- Slides in a hand tool's head and passes a lever's push to a screwed-in holder.
- Datum (mm): z = 0 at the top, where the holder's hexagon seats; handles latched.
- Holder: M9 x 1, shank 11.8 long. A rod of up to 6 must pass right through.
- Two cams of 48 HRC steel, each 4 wide, 10 apart inside. Their R9 crests push up and R4 heels push down, about a centre at z = -22.9 that wanders 0.4 to 2.1 off the axis.
- Body: 15.0 bore, floor at z = -57. The sleeve must land on it after 5.5 of downward travel.
- An 8 mm tube may stand 6.7 above that floor.
- Room above the cams: 19.2 wide, about 8.3 before and 6.3 behind the axis.
- Load: 7.5 kN up, in grease.
- 20,000 a year.

The cams' contact rules this part: 7.5 kN on two 4 mm lines at R9 gives about 1,960 MPa. So it is 42CrMo4, hardened to 52 HRC, above the cams.

A plain 14.92 mm sleeve would roof only part of each cam. The top 14.5 mm is therefore a collar 18.4 mm across, with flats 12 mm apart to suit the room fore and aft. Two milled notches, 13.2 mm high, give the cams 0.2 mm of play and leave a 9.6 mm waist between them. The push goes up through the collar, so the waist carries only the return force and some bending, as only the sleeve below it is guided. At most that is 7.5 kN x 2.1 mm from the cams' offset and, at a friction of 0.1, 750 N x 13.2 mm: about 26 N·m, or under 100 MPa in the waist.

The length of 51.5 mm lands the sleeve on the floor after 5.5 mm. The 6.5 mm bore passes the largest rod, and a recess 8.5 mm wide and 7.5 mm deep takes the tube's end.

It is turned, drilled, tapped, milled, hardened and ground. The hole runs 1.5 mm deeper than the thread, so the tap has room.

The part in OpenSCAD (millimetres):

```openscad
/* Sleeve. z = 0 is its top. */

$fn = 96;

CAM_ARM = 13.1;  // the cams' centre, ahead of and below the lever's pivot with the lever CAM_RISE degrees open; SLEEVE_TOP and CAM_Z are heights over that pivot
CAM_SINK = 3.5;
CAM_RISE = 11;
CREST_R = 9;
HEEL_R = 4;
SLEEVE_D = 14.92;
SLEEVE_TOP = 22;
SLEEVE_LENGTH = 51.5;
SLEEVE_BORE = 6.5;
SLEEVE_CHAMFER = 1;
SLEEVE_WAIST = 9.6;
CAM_PLAY = 0.2;
SLEEVE_THREAD = 13.3;
SLEEVE_POCKET = 14.8;
COLLAR_D = 18.4;  // roofs the cams' whole width; its flats clear the lever's hub and the head's front
COLLAR_AF = 12;
COLLAR = 14.5;
RECESS_D = 8.5;  // takes the end of the 8 mm tube that may stand above the bore's floor
RECESS = 7.5;
HOLDER_THREAD = 9;
FINE_PITCH = 1;
CHAMFER = 0.5;
CAM_REACH = norm([CAM_ARM, CAM_SINK]);
CAM_DIP = atan2(CAM_SINK, CAM_ARM) - CAM_RISE;
CAM_Z = -CAM_REACH * sin(CAM_DIP);
NOTCH = CREST_R + HEEL_R + CAM_PLAY;  // the notches' height
NOTCH_DOWN = SLEEVE_TOP - CAM_Z - CREST_R - CAM_PLAY / 2;  // their roof below the sleeve's top
DRILL_POINT = tan(20);  // of a 140 degree drill

r = SLEEVE_D / 2;
bore = SLEEVE_BORE / 2;
thread = HOLDER_THREAD / 2;
core = (HOLDER_THREAD - FINE_PITCH) / 2;
recess = RECESS_D / 2;
collar = COLLAR_D / 2;

// A half section of [radius, z] points, revolved.
module turned(points) {
    rotate_extrude() polygon(points);
}

module sleeve() {
    turned([
        [thread, 0],
        [collar - CHAMFER, 0],
        [collar, -CHAMFER],
        [collar, -COLLAR],
        [r, -COLLAR],
        [r, SLEEVE_CHAMFER - SLEEVE_LENGTH],
        [r - SLEEVE_CHAMFER, -SLEEVE_LENGTH],
        [recess, -SLEEVE_LENGTH],
        [recess, RECESS - SLEEVE_LENGTH],
        [bore, RECESS - SLEEVE_LENGTH + (recess - bore) * DRILL_POINT],
        [bore, -SLEEVE_POCKET - (core - bore) * DRILL_POINT],
        [core, -SLEEVE_POCKET],
        [core, -SLEEVE_THREAD],
        [thread, -SLEEVE_THREAD]
    ]);
}

module notches() {
    for (side = [1, -1])
        translate([0, side * (SLEEVE_WAIST / 2 + r / 2), -NOTCH_DOWN - NOTCH / 2])
            cube([2 * collar, r, NOTCH], center = true);
}

module flats() {
    for (side = [1, -1])
        translate([side * (COLLAR_AF + r) / 2, 0, 0])
            cube([r, COLLAR_D, 2 * (COLLAR + CHAMFER)], center = true);
}

difference() {
    sleeve();
    notches();
    flats();
}
```
